At the tail of a small quadcopter, one fitting holds a video antenna with a 3 mm stem, and either a T-shaped receiver antenna (3 mm junction, legs 1.1 to 1.4 mm thick and at least 20 mm long) or a 3 mm rod. It grips a vertical pillar 3.5 mm across, free over 7.7 mm between a 5 mm collar below and the underside of a 2 mm plate above, whose tail is 5.4 mm wide and ends 3 mm behind the pillar's axis. The antennas must stand clear of the plate, survive crashes by bending away, come out without tools and not swing round the pillar, and 10,000 mounts are needed a year.

Bending away in a crash and gripping without screws both call for a soft material, so this is one TPU moulding.

Its sleeve is bored 3.2 mm for the 3.5 mm pillar and fills the height between collar and plate. Behind it, a tail block lies 0.1 mm from the plate's end, so the mount can't turn.

The video antenna's stem goes into a tube beside the plate's tail, leaning 27 degrees aft. Its bore is 2.7 mm and closed all round for nearly 8 mm; the foot is cut on the slant to let the lead out.

A neck rises from the tail block to a head for the T. The junction snaps in through a 2 mm mouth, and the legs through 1 mm slits into eyes 14 mm to each side. The feed runs down a channel in the neck to a 2.7 mm hole, which can grip a rod antenna instead.

CAD program (build123d, mm):

```python
"""Antenna mount. The pillar's axis is at x = 28, y = 0, and the plate's underside at z = 30; +x points aft."""

from math import acos, atan2, cos, degrees, radians, sin, sqrt, tan
from build123d import *

JOIN_AT = 28                         # the pillar's axis, on the x axis
GUARD_Z, GUARD_H = 16.5, 5
GUARD_TOP = GUARD_Z + GUARD_H
PLATE_Z, PLATE_T = 30, 2
PLATE_TOP = PLATE_Z + PLATE_T
EDGE_R, LEAD_IN = 0.4, 0.3
PLAY = 0.1                           # between the mount and the plate's tail
WALL = 1                             # by which the tube's web stands out beside the tail
EAR_BOSS_H = 3
INSERT_L = 4
INSERT_Z = GUARD_Z - EAR_BOSS_H
INSERT_TOP = INSERT_Z + INSERT_L                 # the foot of the pillar, below its collar
SPUR_W = 5.4
SPUR_TO = 31
SPUR = SPUR_W / 2
SQUEEZE = 0.3                                    # by which a TPU fitting is narrower than what it grips
MOUNT_W, SLEEVE_FROM, SLEEVE_TO = 6.2, 24.5, 30.6
TAIL_FROM, TAIL_X, TAIL_Z, TAIL_TOP = SPUR_TO + PLAY, 37.7, PLATE_Z - 1.5, PLATE_TOP + 0.6
GUSSET_Z, NECK_X = PLATE_Z - 6, 35
STEM_D = 3                                       # of a video or rod antenna, and of a T antenna's junction
GRIP_D = STEM_D - SQUEEZE
STEM_X = 34.3                                    # a through hole takes the T antenna's feed down, or grips a rod antenna
TEE_X, TEE_Z, TEE_D = 41.8, PLATE_Z + 8, 4.6     # holds the receiver's T antenna
TEE_EYE_AT, TEE_EYE_D, TEE_EYE_L, TEE_EYE_BORE = 14, 3.8, 2, 1.4
TEE_MOUTH, MOUTH_FLARE = 2, 15                   # the junction snaps in from above
TEE_EYE_MOUTH = 1                                # the eyes are slit too, so that stiff legs needn't be bent
FEED_W, FEED_Z = 2, TAIL_TOP - 0.8               # the feed's channel down the neck
TEE_ARM_D, TEE_ARM_OFF = 1.8, (-2, -1.2)
TUBE_X, TUBE_Z, TUBE_LEAN, TUBE_D, TUBE_L = 26.6, PLATE_Z - 2.4, 27, 4.6, 12   # grips the video antenna's stem
TUBE_Y, TUBE_SCARF = -(SPUR + PLAY + TUBE_D / 2), 55
SPACER_D = 3.5
COLLAR_T = 0.8
NIP = 0.03
SPIGOT_L = GUARD_TOP - NIP - INSERT_TOP
COLLAR_TOP = INSERT_TOP + SPIGOT_L + COLLAR_T
CHAMFER = 0.15
UP = (Align.CENTER, Align.CENTER, Align.MIN)


def polar(radius, angle, about=(0, 0)):
    return about[0] + radius * cos(radians(angle)), about[1] + radius * sin(radians(angle))


def rounded(*corners):
    """A face through corners (x, y, radius)."""
    with BuildSketch(mode=Mode.PRIVATE) as shape:
        with BuildLine():
            FilletPolyline(*[c[:2] for c in corners], radius=[c[2] for c in corners], close=True)
        make_face()
    face = shape.sketch.face()
    return face if face.normal_at().Z > 0 else -face


def both_sides(*corners):
    """The corners of the +y half, followed by their mirror images."""
    return [*corners, *[(x, -y, r) for x, y, r in reversed(corners)]]


def nose_on(radius, tip, tip_radius):
    """A rounded nose along x, with flanks that run into a circle about the origin."""
    spread = acos((radius - tip_radius) / (tip - tip_radius))
    x, y = polar(radius, degrees(spread))
    return rounded((0, 0, 0), (x, -y, 0), (radius / cos(spread), 0, tip_radius), (x, y, 0))


def tube_plane():
    """The foot of the antenna tube; z runs up the tube."""
    return Plane(Location((TUBE_X, TUBE_Y, TUBE_Z), (0, TUBE_LEAN, 0)))


def scarf_plane():
    """The tube's foot is cut on the slant, for the lead to leave."""
    return Plane(tube_plane().location * Location((0, STEM_D / 2, 0), (-TUBE_SCARF, 0, 0)))


def tube_bore():
    """Closed all round, with a lead-in at the top."""
    with BuildPart(mode=Mode.PRIVATE) as bore:
        with Locations(tube_plane()):
            Cylinder(GRIP_D / 2, TUBE_L, align=UP)
        with Locations(tube_plane().offset(TUBE_L - LEAD_IN)):
            Cone(GRIP_D / 2, GRIP_D / 2 + LEAD_IN, LEAD_IN, align=UP)
    return bore.part


def tee_plane():
    """The middle of the T antenna; z runs along it."""
    return Plane((TEE_X, 0, TEE_Z), x_dir=(1, 0, 0), z_dir=(0, -1, 0))


def snap_seat(bore, mouth):
    """A round seat about the origin that opens along y, through two lips with a lead-in."""
    lips = sqrt(bore ** 2 - mouth ** 2) / 2
    half = [(mouth / 2, 0), (mouth / 2, lips + CHAMFER), (mouth / 2 + TEE_D / 2 * tan(radians(MOUTH_FLARE)), lips + CHAMFER + TEE_D / 2)]
    with BuildSketch(mode=Mode.PRIVATE) as seat:
        Circle(bore / 2)
        Polygon(*half, *[(-x, y) for x, y in reversed(half)], align=None)
    return seat.sketch


def eye_outline():
    """An eye about the origin, drawn out toward its arm."""
    reach, angle = sqrt(TEE_ARM_OFF[0] ** 2 + TEE_ARM_OFF[1] ** 2), degrees(atan2(TEE_ARM_OFF[1], TEE_ARM_OFF[0]))
    with BuildSketch(mode=Mode.PRIVATE) as eye:
        Circle(TEE_EYE_D / 2)
        add(nose_on(TEE_EYE_D / 2, reach + TEE_ARM_D / 2, TEE_ARM_D / 2), rotation=angle)
    return eye.sketch


def tee_room():
    """What a T antenna takes: its junction in the head, its legs in the eyes, and its feed down the neck."""
    with BuildPart(mode=Mode.PRIVATE) as room:
        with BuildSketch(tee_plane()):
            add(snap_seat(GRIP_D, TEE_MOUTH))
        extrude(amount=MOUNT_W / 2, both=True)
        with BuildSketch(tee_plane().offset(TEE_EYE_AT), tee_plane().offset(-TEE_EYE_AT)):
            add(snap_seat(TEE_EYE_BORE, TEE_EYE_MOUTH))
        extrude(amount=TEE_EYE_L / 2, both=True)
        with BuildSketch(Plane.XZ):
            Polygon((STEM_X, FEED_Z), (STEM_X + GRIP_D / 2 + EDGE_R, FEED_Z), (TEE_X, TEE_Z - GRIP_D / 2 + CHAMFER), (TEE_X, TEE_Z + TEE_D), (STEM_X, TEE_Z + TEE_D), align=None)
        extrude(amount=FEED_W / 2, both=True)
    return room.part


half = MOUNT_W / 2
with BuildPart(mode=Mode.PRIVATE) as tube:
    with BuildSketch(tube_plane()):
        Circle(TUBE_D / 2)
        Rectangle(TUBE_D, TUBE_D / 2, align=(Align.CENTER, Align.MIN))
    extrude(amount=TUBE_L)
    split(bisect_by=scarf_plane())
    with BuildSketch(Plane.XY.offset(TAIL_Z)):   # a web ties it to the tail
        Polygon((JOIN_AT + 1, -SPUR - PLAY), (JOIN_AT + 1, -half - WALL), (TAIL_FROM + WALL, -half - WALL), (STEM_X - 1, -half), (STEM_X - 1, -SPUR - PLAY), align=None)
    extrude(amount=TAIL_TOP - TAIL_Z)
    add(tube_bore(), mode=Mode.SUBTRACT)
with BuildPart(mode=Mode.PRIVATE) as tail:   # it lies against the end of the plate and can't turn
    with BuildSketch(Plane.XY.offset(TAIL_Z)):
        add(rounded(*both_sides((TAIL_X + half, half, half - EDGE_R), (TAIL_FROM, half, 0))))
    extrude(amount=TAIL_TOP - TAIL_Z)
    chamfer(tail.faces().sort_by(Axis.Z)[-1].edges().sort_by(Axis.X)[0], EDGE_R)
with BuildPart() as mount:
    # sleeve round the pillar
    with BuildSketch(Plane.XY.offset(COLLAR_TOP)):
        add(rounded(*both_sides((SLEEVE_TO, half, 1.5), (SLEEVE_FROM, half, EDGE_R))))
    extrude(amount=PLATE_Z - COLLAR_TOP)
    with BuildSketch(Plane.XZ):   # gusset
        Polygon((JOIN_AT, GUSSET_Z), (STEM_X - 1, TAIL_Z + EDGE_R), (STEM_X - 1, PLATE_Z), (JOIN_AT, PLATE_Z), align=None)
    extrude(amount=half - 2 * EDGE_R, both=True)
    add(tail.part)
    # neck, which blends from the round tail into the head
    with BuildSketch(Plane.XY.offset(TAIL_TOP)):
        add(rounded(*both_sides((TAIL_X + half, half, half - EDGE_R), (NECK_X, half, 0))))
    with BuildSketch(Plane.XY.offset(TEE_Z + TEE_D / 3)):
        add(rounded(*both_sides((TEE_X + TEE_D / 3, half, EDGE_R), (TEE_X - TEE_D / 4, half, 0))))
    loft(ruled=True)
    # head, two arms and two eyes for the T antenna
    with Locations(tee_plane()):
        Cylinder(TEE_D / 2, MOUNT_W)
        with Locations(TEE_ARM_OFF):
            Cylinder(TEE_ARM_D / 2, 2 * TEE_EYE_AT)
    with BuildSketch(tee_plane().offset(TEE_EYE_AT), tee_plane().offset(-TEE_EYE_AT)):
        add(eye_outline())
    extrude(amount=TEE_EYE_L / 2, both=True)
    add(tee_room(), mode=Mode.SUBTRACT)
    add(tube.part)
    with Locations((JOIN_AT, 0, COLLAR_TOP)):
        Cylinder((SPACER_D - SQUEEZE) / 2, PLATE_Z - COLLAR_TOP, align=UP, mode=Mode.SUBTRACT)
        Cone((SPACER_D - SQUEEZE) / 2 + LEAD_IN, (SPACER_D - SQUEEZE) / 2, LEAD_IN, align=UP, mode=Mode.SUBTRACT)
    with Locations((STEM_X, 0, COLLAR_TOP)):
        Cylinder(GRIP_D / 2, TEE_Z - COLLAR_TOP, align=UP, mode=Mode.SUBTRACT)

result = mount.part
```
